A rotary table turns on a 37 x 7 mm ball bearing that rests in the top of an aluminium body, and your part holds and centres its outer ring. Take the body's top as zero. The bearing runs from -3.5 to +3.5. The body has a 42 H7 bore down to -3.5, where the ring lands, and four M4 threads, 8 deep, on a 51 mm circle at 45 degrees to the body's length. The table's 30 mm hub turns inside, and its 60 mm disc turns above, from +7. Counterbores for the mounting bolts start 31 mm from the axis. The table lifts with 137 N, and the bearing pushes sideways with up to 450 N. Users read the table's scale against this part, every 90 degrees. 20,000 a year, visible from outside.

Centring and clamping can be one turned part. A sleeve, 41.98 mm outside and 3.4 long, enters the 42 mm bore and carries the bearing inside it. The 450 N then goes straight into the body and not through the screws.

The bearing's seat is bored 37 mm and 6.7 deep in one cut, under a 3 mm lip that leaves a 34 mm opening for the hub. The lip must press on the ring, so nothing else may land first: the flange stays 0.2 mm above the body and the sleeve ends 0.3 mm above the floor. Four M4 screws share the 137 N, 34 N each.

The top is at +6.5, which leaves 0.5 mm under the table. Low-head screws in 3 mm counterbores stay below it. At 61 mm across, the flange just clears the mounting bolts. Four shallow grooves in the rim are the index marks. It is turned from 6061 tube to save chips, then anodised.

CAD program (OpenSCAD, mm):

```openscad
/*
Bearing retainer, about Z, with X along the body's length.

z = 0 is the flange's underside, 0.2 above the body's top.
HEIGHT (the body's top), BIG_Z, BIG_TOP, RETAINER_Z and RETAINER_TOP are heights above the body's base.
*/

$fn = 192;
eps = 0.01;

HEIGHT = 37;
EDGE = 0.3;  // lead-in of sleeve and seat, and the flange's lower edge
CLEARANCE_D = 4.5;  // ISO 273, M4
REGISTER_D = 42;  // the body's H7 bore, for the sleeve
UNDERCUT_D = 34;
BIG_D = 37;
BIG_W = 7;
BIG_Z = 33.5;
BIG_TOP = BIG_Z + BIG_W;
RETAINER_D = 61;
RETAINER_TOP = HEIGHT + 6.5;
RETAINER_Z = HEIGHT + 0.2;  // it bears on the outer ring, not on the body
RETAINER_H = RETAINER_TOP - RETAINER_Z;
RETAINER_BORE = UNDERCUT_D;
RETAINER_PCD = 51;
SLEEVE_D = REGISTER_D - 0.02;  // the sleeve seats the bearing, is the pilot (g6) in the body, and ends short of the floor
SLEEVE_GAP = 0.3;
SLEEVE_L = RETAINER_Z - BIG_Z - SLEEVE_GAP;
RETAINER_CBORE_D = 7.5;  // DIN 7984 heads
RETAINER_CBORE_DEPTH = 3;
INDEX_MARKS = 4;
INDEX_D = 1.5;
INDEX_DEPTH = 0.25;
RIM_CHAMFER = 0.5;

// Flange and sleeve, with the bore and the bearing's seat
module body() {
    rotate_extrude()
        polygon([
            [RETAINER_BORE / 2 + RIM_CHAMFER, RETAINER_H],
            [RETAINER_BORE / 2, RETAINER_H - RIM_CHAMFER],
            [RETAINER_BORE / 2, BIG_TOP - RETAINER_Z],
            [BIG_D / 2, BIG_TOP - RETAINER_Z],
            [BIG_D / 2, -SLEEVE_L + EDGE],
            [BIG_D / 2 + EDGE, -SLEEVE_L],
            [SLEEVE_D / 2 - EDGE, -SLEEVE_L],
            [SLEEVE_D / 2, -SLEEVE_L + EDGE],
            [SLEEVE_D / 2, 0],
            [RETAINER_D / 2 - EDGE, 0],
            [RETAINER_D / 2, EDGE],
            [RETAINER_D / 2, RETAINER_H - RIM_CHAMFER],
            [RETAINER_D / 2 - RIM_CHAMFER, RETAINER_H]
        ]);
}

module screw_hole() {
    translate([0, 0, -eps])
        cylinder(d = CLEARANCE_D, h = RETAINER_H + 2 * eps);
    translate([0, 0, RETAINER_H - RETAINER_CBORE_DEPTH])
        cylinder(d = RETAINER_CBORE_D, h = RETAINER_CBORE_DEPTH + eps);
}

difference() {
    body();
    for (k = [0:3])
        rotate([0, 0, 45 + 90 * k])
            translate([RETAINER_PCD / 2, 0, 0])
                screw_hole();
    for (k = [0:INDEX_MARKS - 1])
        rotate([0, 0, 360 / INDEX_MARKS * k])
            translate([(RETAINER_D + INDEX_D) / 2 - INDEX_DEPTH, 0, -eps])
                cylinder(d = INDEX_D, h = RETAINER_H + 2 * eps);
}
```
